This link joins the shoulder and elbow of a collaborative robot, 30 a year, with the two parallel joint axes 335 mm apart. At the shoulder it takes a flange 100 mm across that enters 16 mm and has six M5 threads and a 4 mm dowel on an 86 mm circle; at the elbow one 70 mm across that enters 14 mm, with six M4 threads and a 3 mm dowel on a 59 mm circle, both flanges coming from the same side and the elbow's mouth lying 28 mm nearer to that side than the shoulder's. The shoulder drives it with up to 157 N m and the elbow with 70 N m, cables pass from one hollow joint to the other, people may touch it, and the screws must be reached from the side away from the joints.

A hollow, rounded link with cables inside suits sand casting: A356 over one core, 4.5 mm walls, 1.5° of draft. At 30 a year a pattern is affordable and a die isn't.

Both mouths are machined as sockets. Behind each stands a 10 mm web, spot-faced to 8 mm, through which the screws pull the link onto the joint's flange. Bores of 64 and 40 mm let the cables through.

At the shoulder, 157 N m on a 43 mm radius is 3.7 kN. Six M5 screws of class 12.9 clamp with about 51 kN, which holds 7.6 kN by friction at 0.15. Bare heads would sink into the casting: 8.5 kN on some 27 mm² is 315 MPa, and A356 yields near 200 MPa even after T6. So hardened washers must go under them, 10 mm across in the shoulder's 11 mm spot faces and 8 mm across in the elbow's 9 mm ones; they bring the pressure down to about 155 MPa. The casting must also be heat-treated to T6, since as cast it yields under 100 MPa and would sink even under the washers.

Opposite each socket is an opening, 102 and 72 mm wide, so that a key reaches every screw; covers close them.

The slimmest section, about 112 × 73 mm, has a modulus of some 29,000 mm³. The full 157 N m gives 5 MPa there. A ridge runs up the inner face.

CAD program (build123d, mm):

```python
"""Upper arm. The shoulder's axis is the y axis, and the elbow's runs parallel to it at z = 335. The joints come from +y: the shoulder's mouth is at y = -99, the elbow's at y = -71."""

import math
from bisect import bisect
from dataclasses import dataclass
from functools import cache
from itertools import accumulate
from build123d import *

CUT = Mode.SUBTRACT
X, Y, Z = Vector(1, 0, 0), Vector(0, 1, 0), Vector(0, 0, 1)
PITCH = {2: 0.4, 2.5: 0.45, 3: 0.5, 4: 0.7, 5: 0.8, 6: 1, 8: 1.25, 12: 1.75}
TAP_DRILL = {2: 1.6, 2.5: 2.05, 3: 2.5, 4: 3.3, 5: 4.2, 6: 5, 8: 6.8, 12: 10.2}
CLEARANCE = {2: 2.4, 2.5: 2.9, 3: 3.4, 4: 4.5, 5: 5.5, 6: 6.6, 8: 9}


@dataclass(frozen=True)
class Drilled:
    """A hole that enters at a point. kind: plain, tapped (d is the thread), reamed, or flat (a counterbore)."""

    at: Vector
    along: Vector
    d: float
    depth: float
    kind: str = "plain"
    sunk: float = 0
    through: bool = True

    @property
    def pilot_depth(self):
        return self.depth + (3 * PITCH[self.d] if self.kind == "tapped" and not self.through else 0)


def ring_of(count, radius, start=0, z=0):
    return [Vector(radius, 0, z).rotate(Axis.Z, start + 360 * k / count) for k in range(count)]


def drill(holes):
    """Cuts the holes from the piece that is being built."""
    tools = []
    for hole in holes:
        r = hole.d / 2
        side = [(0, -1), (r, -1)]
        if hole.sunk:
            side = [(0, -8), (hole.sunk / 2 + 2, -8), (hole.sunk / 2 + 2, -2), (r, hole.sunk / 2 - r)]
        side.append((r, hole.depth))
        if hole.pilot_depth > hole.depth:
            r = TAP_DRILL[hole.d] / 2
            side += [(r, hole.depth), (r, hole.pilot_depth)]
        side.append((0, hole.pilot_depth + (0 if hole.through or hole.kind == "flat" else 0.6 * r)))
        half = Face(Wire.make_polygon([(x, 0, z) for x, z in side]))
        tools.append(Plane(hole.at, z_dir=hole.along) * Solid.revolve(half, 360, Axis.Z))
    if tools:
        add(tools, mode=CUT)


def half_section(points):
    """The half section of a round piece, from (diameter, z) corners; a third number chamfers that corner."""
    corners = []
    for k, (d, z, *edge) in enumerate(points):
        here = Vector(d / 2, z)
        beside = [Vector(p[0] / 2, p[1]) for p in (points[k - 1], points[(k + 1) % len(points)])]
        corners += [here + (p - here).normalized() * edge[0] for p in beside] if edge else [here]
    return Plane.XZ * Face(Wire.make_polygon(corners))


SEAM = 1  # gap between two links
LIP = 1.2  # of the end cap, before the rear bearing
FLOAT = 0.8  # the room for the wave spring, before the front bearing
PILOT = 1.5  # height of the reducer's centring steps
DOWEL_FITS = (-0.02, 0.03)  # of a dowel's hole: where it is pressed in, and where it slips
BOARD_T = 1.6
KEY_SEAT = 1.2
SOCKETS = {"bus out": 0, "encoder": 90, "motor": 150, "brake": 210, "supply": 270, "bus in": 340}  # degrees round a drive board


@dataclass(frozen=True)
class Module:
    name: str
    gear: tuple  # strain-wave reducer: flange, body, output hub and flexspline across; height; flange thickness
    mount: tuple  # screws into the link: circle, count, thread, length
    output: tuple  # screws into the reducer's output: circle, count, thread, length
    can: float  # motor housing across
    plate: float  # its flange
    motor: tuple  # stator outside and bore, magnet bore, stack, end turns
    bearing: tuple  # bore, outside, width, inner ring
    hollow: float  # bore of the rotor shaft
    tube: tuple  # cable tube: outside, wall
    brake: tuple  # height, disc, screw thread and length, circle of the encoder's screws
    flange: tuple  # output flange: outside, inside, height over the mouth, web
    link: tuple  # screws into that flange: thread, circle of the axial ones
    seal: tuple  # lip seal: outside, width
    ratio: int
    bus: float  # radius of the drive board's supply and bus sockets
    standoff: float  # under the drive board
    front_seal: tuple  # on the rotor shaft, in the motor housing: outside, width
    tip_seal: tuple  # on the rotor shaft's tip, in the reducer's output: bore, outside, width
    circlip: tuple  # DIN 471, before the wave generator and behind the brake's hub: groove across, groove's width, thickness
    tube_bearing: tuple  # bore, outside, width
    dowel: float  # across; four times as long
    cone: tuple  # cone screws round the output flange: thread, length

    @property
    def z_out(self):
        return -self.seal[1]

    @property
    def z_gear(self):
        return self.z_out - self.gear[4]

    @property
    def z_ledge(self):
        return self.z_gear - self.plate

    @property
    def z_seat(self):
        return self.z_gear + PILOT - self.front_seal[1] - 0.5

    @property
    def z_front(self):
        return self.z_seat - FLOAT - self.bearing[2]

    @property
    def z_stator(self):
        return self.z_front - 1 - self.motor[4]

    @property
    def z_rear(self):
        return self.z_stator - self.motor[3] - self.motor[4] - 1

    @property
    def z_brake(self):
        return self.z_rear - LIP - self.bearing[2]

    @property
    def z_encoder(self):
        return self.z_brake - self.brake[0]

    @property
    def z_tail(self):
        return self.z_encoder + 3.5 + self.circlip[1]  # the back of the brake's hub

    @property
    def z_board(self):
        return self.z_encoder - BOARD_T - self.standoff

    @property
    def z_radial(self):
        return (self.flange[2] + SEAM) / 2

    @property
    def nose(self):
        return self.bearing[0] - 1

    @property
    def shoulder(self):
        return self.bearing[3] - 0.8  # bears on a bearing's inner ring only

    @property
    def z_hub(self):
        return self.z_gear + self.gear[5] + 2

    @property
    def z_nose(self):
        return self.z_hub + self.circlip[1] + (self.nose - 4) / 10  # the land beyond the groove, to DIN 471

    @property
    def z_tip(self):
        return self.z_nose + 0.7 + self.tip_seal[2]

    def keys(self):
        """Where the keys of the brake's hub and of the wave generator lie on the rotor shaft; z looks out of the keyway."""
        return [Plane((self.nose / 2 - KEY_SEAT, 0, z), Z, X) for z in (self.z_tail + 4, self.z_hub - 3)]

    def socket(self, name, z=0):
        """Where a lead meets the drive board."""
        return ring_of(1, self.motor[0] / 2 - 3.5 if name in ("motor", "brake", "encoder") else self.bus, SOCKETS[name], z)[0]

    def mount_points(self, z):
        return ring_of(self.mount[1], self.mount[0] / 2, 180 / self.mount[1], z)

    def output_points(self, z):
        return ring_of(self.output[1], self.output[0] / 2, 0, z)

    def brake_points(self, z):
        return ring_of(3, (self.can + self.motor[0]) / 4, 0, z)

    def encoder_points(self, z):
        return ring_of(3, self.brake[4] / 2, 60, z)

    def axial_points(self, z):
        return ring_of(6, self.link[1] / 2, 30, z)

    def radial_ways(self):
        return ring_of(6, 1)

    @property
    def pin_shank(self):
        return self.plate / 2 + 2 * self.dowel  # of the diamond pin at the mount: round in the link and the motor housing, relieved in the reducer

    def dowel_point(self, where, z):
        """One dowel clocks each face between the two links: at the mount, the reducer's output and the flange's rim."""
        circle, angle = {"mount": (self.mount[0], 0), "output": (self.output[0], 30), "rim": ((self.flange[0] + self.flange[1]) / 2, 15)}[where]
        return ring_of(1, circle / 2, angle, z)[0]

    def dowel_hole(self, where, z, along, depth, pressed=False, through=False):
        return [Drilled(self.dowel_point(where, z), along, self.dowel + DOWEL_FITS[not pressed], depth, "reamed", through=through)]


LARGE = Module("Large", (110, 88, 68, 62, 36, 10), (100, 8, 4, 25), (52, 6, 6, 20), 86, 5, (69, 42, 34, 18, 6), (25, 37, 7, 28.8), 17.5, (15.875, 1.65), (18, 52, 3, 25, 72), (100, 72, 17, 10), (5, 86), (112, 6), 101, 32,
               standoff=12, front_seal=(32, 4), tip_seal=(22, 28, 4), circlip=(22.9, 1.3, 1.2), tube_bearing=(15, 21, 4), dowel=4, cone=(6, 12))
MEDIUM = Module("Medium", (80, 66, 52, 50, 28, 8), (73, 6, 3, 20), (40, 6, 4, 16), 66, 4, (50, 32, 26, 14, 5), (20, 32, 7, 23.8), 14, (12.7, 1.65), (15, 36, 3, 25, 55), (70, 48, 15, 9), (4, 59), (82, 6), 121, 25.5,
                standoff=12, front_seal=(26, 4), tip_seal=(17, 23, 3), circlip=(18, 1.3, 1.2), tube_bearing=(12, 18, 4), dowel=3, cone=(5, 16))


def clear_holes(points, along, thread, depth):
    return [Drilled(p, along, CLEARANCE[thread], depth) for p in points]


def open_taps(points, along, thread, depth):
    return [Drilled(p, along, thread, depth, "tapped") for p in points]


RING_H = 18
UPPER_ARM = 335  # J2 to J3
J2_SEAM = -98
J3_SEAM = -70
WALL = 4.5  # of the castings
DRAFT = math.tan(math.radians(1.5))
RUN_ON = 6  # a link's body runs so far past a face that is machined


def oval(row, at):
    """A section from (u0, v0) to (u1, v1) in the parting plane, half thick to each side. full: 2 is an ellipse, 3 a full one."""
    u0, v0, u1, v1, half, full = row
    middle, across = Vector(u0 + u1, v0 + v1) / 2, Vector(u1 - u0, v1 - v0) / 2
    lean, sides = across.normalized() * min(DRAFT * half, 0.6 * across.length), []
    for high in (Z * half, Z * -half):
        fine = []
        for k in range(201):
            c, s = math.cos(k * math.pi / 200), math.sin(k * math.pi / 200) ** (2 / full) if 0 < k < 200 else 0
            fine.append(middle + (across - lean * s) * math.copysign(abs(c) ** (2 / full), c) + high * s)
        run = [0, *accumulate((b - a).length for a, b in zip(fine, fine[1:]))]
        spots = [(bisect(run, s := run[-1] * k / 10) - 1, s) for k in range(1, 10)]
        points = [fine[0], *(fine[i] + (fine[i + 1] - fine[i]) * ((s - run[i]) / (run[i + 1] - run[i])) for i, s in spots), fine[-1]]
        ways = [(high * way - lean).normalized() * (run[-1] / 10) for way in (1, -1)]
        sides.append(Edge.make_spline(points, ways, parameters=list(range(11)), scale=False))
    return at * Wire(sides)


def even(rows, count):
    """Rows at even steps, on curves that pass through the given ones and never overshoot them."""
    steps = [max(math.dist(a[:2], b[:2]), math.dist(a[2:4], b[2:4]), math.hypot(a[0] - b[0], a[4] - b[4])) for a, b in zip(rows, rows[1:])]
    rates = [[(v - u) / h for u, v in zip(a, b)] for a, b, h in zip(rows, rows[1:], steps)]
    slopes = [rates[0], *([2 * p * q / (p + q) if p * q > 0 else 0 for p, q in zip(a, b)] for a, b in zip(rates, rates[1:])), rates[-1]]
    out = []
    for i in range(count):
        s, k = i * sum(steps) / (count - 1), 0
        while k < len(steps) - 1 and s > steps[k]:
            s, k = s - steps[k], k + 1
        t, h = s / steps[k], steps[k]
        out.append([(1 + 2 * t) * (1 - t) ** 2 * a + t * (1 - t) ** 2 * h * p + t * t * (3 - 2 * t) * b + t * t * (t - 1) * h * q for a, b, p, q in zip(rows[k], rows[k + 1], slopes[k], slopes[k + 1])])
    return out


def hub_end(row, way):
    """Rows that close a link round a joint's axis, as a barrel with rounded rims."""
    u, v0, _, v1, half, full = row
    out = []
    for angle in (18, 36, 52, 66, 77, 85):
        s, c = math.sin(math.radians(angle)), math.cos(math.radians(angle))
        wide = (v1 - v0) / 2 * (1 - s**full) ** (1 / full)
        out.append((u + way * half * s, (v0 + v1) / 2 - wide, u + way * half * s, (v0 + v1) / 2 + wide, half * c, full - (full - 2) * s**4))
    return out[::way]


def lofted(rows, at, wall=0, hubs=(False, False), count=16):
    """A link's outer body, or with a wall the room inside it."""
    inner = []
    for k, row in enumerate(rows):
        before, after = rows[max(k - 1, 0)], rows[min(k + 1, len(rows) - 1)]
        a, b = Vector(*row[:2]), Vector(*row[2:4])
        way = (b - a).normalized()
        slant = [max(abs(way.cross((Vector(*after[i : i + 2]) - Vector(*before[i : i + 2])).normalized()).Z), 0.6) for i in (0, 2)]
        a, b = a + way * wall / slant[0], b - way * wall / slant[1]
        inner.append((a.X, a.Y, b.X, b.Y, row[4] - wall / min(slant), row[5]))
    inner = (hub_end(inner[0], -1) if hubs[0] else []) + inner + (hub_end(inner[-1], 1) if hubs[1] else [])
    return Solid.make_loft([oval(row, at) for row in even(inner, count)])


def along(*rows):
    """Rows square to the link: (station, from, to, half, full)."""
    return [(u, v0, u, v1, half, full) for u, v0, v1, half, full in rows]


def turned_on(at, points):
    """A round body on the z axis of a plane."""
    return at.location * Rot(0, 0, 17) * Solid.revolve(half_section(points), 360, Axis.Z)


def drum(at, d, z0, z1, d1=None):
    return turned_on(at, [(0, z0), (d, z0), (d1 or d, z1), (0, z1)])


@dataclass(frozen=True)
class Seat:
    """What is machined at one mouth of a link. at: on its face, looking out. bores: (diameter, depth), the widest first."""

    at: Plane
    faced: float  # across the face; 0 where the seat is sunk into the skin
    bores: tuple
    boss: float  # across the metal that is cast round it
    holes: tuple = ()
    step: float = 0  # across a turned step at the mouth, RING_H long; this link has none
    rise: float = 0  # of the skin over a sunk seat
    lead_in: bool = False  # a chamfer on its inner bore too

    def cutter(self):
        side, z = [(0, RUN_ON + self.rise + 2)], RUN_ON + self.rise + 2
        if self.faced:
            side += [(self.faced, z), (self.faced, 0)]
            if self.step:
                side[-1:] = [(self.faced, -RING_H), (self.step, -RING_H), (self.step, -0.4), (self.step - 0.8, 0)]
            side += [(self.bores[0][0] + 1, 0)]
            z = -0.5
        for d, depth in self.bores:
            side += [(d + 1, z), (d, z - 0.5)] * (self.lead_in and z < -1) or [(d, z)]
            side += [(d, -depth)]
            z = -depth
        side[-1] = (side[-1][0], z - 0.5)
        return turned_on(self.at, side + [(0, z - 0.5)])

    def metal(self):
        """What the room inside must leave standing."""
        depth = self.bores[-1][1]
        rim = [(self.faced + 10, RUN_ON + 2), (self.faced + 10, -6), (self.boss, -6)] if self.faced > self.boss else [(self.boss, RUN_ON + self.rise + 2)]
        return turned_on(self.at, [(0, RUN_ON + self.rise + 2), *rim, (self.boss, -depth), (0, -depth)])

    def drilled(self):
        return [Drilled(self.at.from_local_coords(h.at), self.at.from_local_coords(h.along) - self.at.origin, h.d, h.depth, h.kind, h.sunk, h.through) for h in self.holes]


WEB, LEDGE = 8, 5  # that a link's axial screws go through, and that cone screws draw a flange onto


def output_seat(m, at, outside, collar=0):
    """A socket for a module's output flange, with a hole for its dowel. In a collar, cone screws draw the flange onto the ledge; else screws go through the web."""
    depth, thread, pin = m.flange[2] - SEAM, m.link[0], m.dowel_point("rim", 0)
    dowel = lambda thick: [Drilled(Vector(pin.X, -pin.Y, -depth), -Z, m.dowel + DOWEL_FITS[1], thick, "reamed")]
    if collar:
        holes = [Drilled(way * (collar / 2 + 2) - Z * (m.z_radial - SEAM), -way, m.cone[0], (collar - m.flange[0]) / 2 + 3, "tapped") for way in m.radial_ways()]
        return Seat(at, outside, ((m.flange[0], depth), (m.flange[1] + 2, depth + LEDGE)), outside, tuple(holes + dowel(LEDGE)))
    holes = clear_holes(m.axial_points(-depth), -Z, thread, WEB + 2)
    holes += [Drilled(p, Z, 2 * thread + 1, 3, "flat") for p in m.axial_points(-depth - WEB - 3)]
    return Seat(at, outside, ((m.flange[0], depth), (m.flange[1] - 8, depth + WEB + 2)), m.flange[0] + 12, tuple(holes + dowel(WEB + 2)))


COVER_SCREW = 3


def cover_points(d, z=0):
    return ring_of(4, d / 2 - 4.5, 45, z)


def cover_seat(at, d, rise):
    return Seat(at, 0, ((d, 0), (d - 18, 7)), d + 8, tuple(open_taps(cover_points(d), -Z, COVER_SCREW, 7)), rise=rise)


def mouth(origin, out, x_dir=X):
    return Plane(origin, x_dir, out)


def hollow(seats, first, *more):
    """The room that a link's core forms."""
    room = first.fuse(*more) if more else first
    for seat in seats:
        room = room.cut(seat.metal())
    return max(room.solids(), key=lambda solid: solid.volume)


UPPER_ARM_ROWS = along((0, -206, -106, 88, 3), (50, -204, -106, 83, 3), (100, -194, -104, 70, 2.8), (140, -176, -94, 59, 2.6), (180, -163, -85, 55, 2.5), (235, -152, -79, 56, 2.6), (290, -149, -77, 60, 2.8), (UPPER_ARM, -148, -77, 61, 3))
UPPER_ARM_SPINE = along((96, -132, -110, 20, 2.4), (106, -130, -98, 32, 3), (135, -122, -88, 36, 3), (180, -112, -79, 37, 3), (240, -106, -74, 38, 3), (300, -105, -73, 38, 3))  # the ridge up its inner face
UPPER_ARM_PARTING = Plane((0, 0, 0), Z, -X)
UPPER_ARM_COVERS = (120, 90)
UPPER_ARM_SEATS = [output_seat(LARGE, mouth((0, J2_SEAM - SEAM, 0), Y), 176), output_seat(MEDIUM, mouth((0, J3_SEAM - SEAM, UPPER_ARM), Y), 116),
                   cover_seat(mouth((0, -190, 0), -Y), UPPER_ARM_COVERS[0], 17), cover_seat(mouth((0, -134, UPPER_ARM), -Y), UPPER_ARM_COVERS[1], 16)]
UPPER_ARM_COLLARS = ((171, 160, 50), (110, 104, 38))  # across at the seam and inside, length


@cache
def upper_arm_body(wall=0):
    return lofted(UPPER_ARM_ROWS, UPPER_ARM_PARTING, wall, hubs=(True, True), count=36)


@cache
def upper_arm_spine(wall=0):
    return lofted(UPPER_ARM_SPINE[bool(wall) :], UPPER_ARM_PARTING, wall, count=20)


def upper_arm_collars(wall):
    return [drum(seat.at, inner - 2 * wall, -length, RUN_ON, outer - 2 * wall) for seat, (outer, inner, length) in zip(UPPER_ARM_SEATS, UPPER_ARM_COLLARS)]


def upper_arm_skin():
    return upper_arm_body().fuse(upper_arm_spine(), *upper_arm_collars(0))


def upper_arm_room():
    return hollow(UPPER_ARM_SEATS, upper_arm_body(WALL), upper_arm_spine(WALL), *upper_arm_collars(WALL))


skin = upper_arm_skin()
room = upper_arm_room()
seats = UPPER_ARM_SEATS
holes = ()

with BuildPart() as piece:
    add(skin)
    add(room, mode=CUT)
    for seat in seats:
        add(seat.cutter(), mode=CUT)
    drill([hole for seat in seats for hole in seat.drilled()] + list(holes))

result = piece.part
```
